Under a carrier's deck hang two tanks, one for water and one for diesel, each of at least 200 litres; this piece forms their floor and two opposite walls. The room is 1,140 mm along the vehicle, 600 mm across and 600 mm deep. Separate plates close the other two sides and the top, where a 6 mm plate lies against the deck. A filler with a 50 mm neck enters on the tank's centre line, 480 mm along the vehicle from its middle and 46 mm below the deck. From there it rises outside the tank to a mouth 295 mm higher. A drain with the same neck sits at the lowest point. Each neck is part of a weld-on port of 38 mm bore, whose 70 mm flange lies on the outside of the sheet. Stones and wet mud strike from below. Fifty are needed a year.

One shell for both liquids must stand water inside and mud outside, so it is stainless 304, 4 mm thick, and painted on the outside. It is a single sheet, laser cut and folded twice into a U, which saves a weld at each of the two bends.

The U is 960 mm long, 530 mm deep and 440 mm wide, and holds 0.44 × 0.952 × 0.526 m = 220 litres. Air stays in the top 21 mm, above the filler's bore, so 211 litres go in. With 0.78 m of water, up to the filler's mouth, the floor sees 7.7 kPa. Held at its edges, it bends to about 0.5 × 0.0077 × 440² / 4² = 47 MPa, which leaves room for jolts. The bends have 8 mm inside radius. Two 50 mm holes lie under the ports' flanges: one 40 mm from the open edge, the other in the middle of the floor.

The model, in FreeCAD:

```python
"""Belly tank shell, drawn upside down: z = 0 is the open edge, 6 mm under the deck, and z runs down to the floor. y runs along the vehicle."""

import math
import FreeCAD as App
import Part
from FreeCAD import Vector

length, width, height, wall = 440, 960, 530, 4
PORT_D = 50
NECK_DROP = 40


def side(x, w, h, r):
    """One face of the folded sheet in section: up, across the floor and back, with bends of radius r."""
    m = r * (1 - math.sqrt(0.5))
    a, b = Vector(x, w, 0), Vector(x, w, h - r)
    c, d = Vector(x, w - r, h), Vector(x, -w + r, h)
    e, f = Vector(x, -w, h - r), Vector(x, -w, 0)
    return [
        Part.LineSegment(a, b).toShape(),
        Part.Arc(b, Vector(x, w - m, h - m), c).toShape(),
        Part.LineSegment(c, d).toShape(),
        Part.Arc(d, Vector(x, -w + m, h - m), e).toShape(),
        Part.LineSegment(e, f).toShape(),
    ]


def tank_shell():
    x = -length / 2
    w = width / 2
    radius = 2 * wall  # inside the bends
    outer = side(x, w, height, radius + wall)
    inner = side(x, w - wall, height - wall, radius)
    far_rim = Part.LineSegment(Vector(x, -w, 0), Vector(x, -w + wall, 0)).toShape()
    near_rim = Part.LineSegment(Vector(x, w - wall, 0), Vector(x, w, 0)).toShape()
    section = Part.Face(Part.Wire(outer + [far_rim] + inner[::-1] + [near_rim]))
    return section.extrude(Vector(length, 0, 0))


result = tank_shell()
result = result.cut(Part.makeCylinder(PORT_D / 2, 3 * wall, Vector(0, width / 2 + wall, NECK_DROP), Vector(0, -1, 0)))
result = result.cut(Part.makeCylinder(PORT_D / 2, 3 * wall, Vector(0, 0, height - 2 * wall)))  # drain
Part.show(result)
```
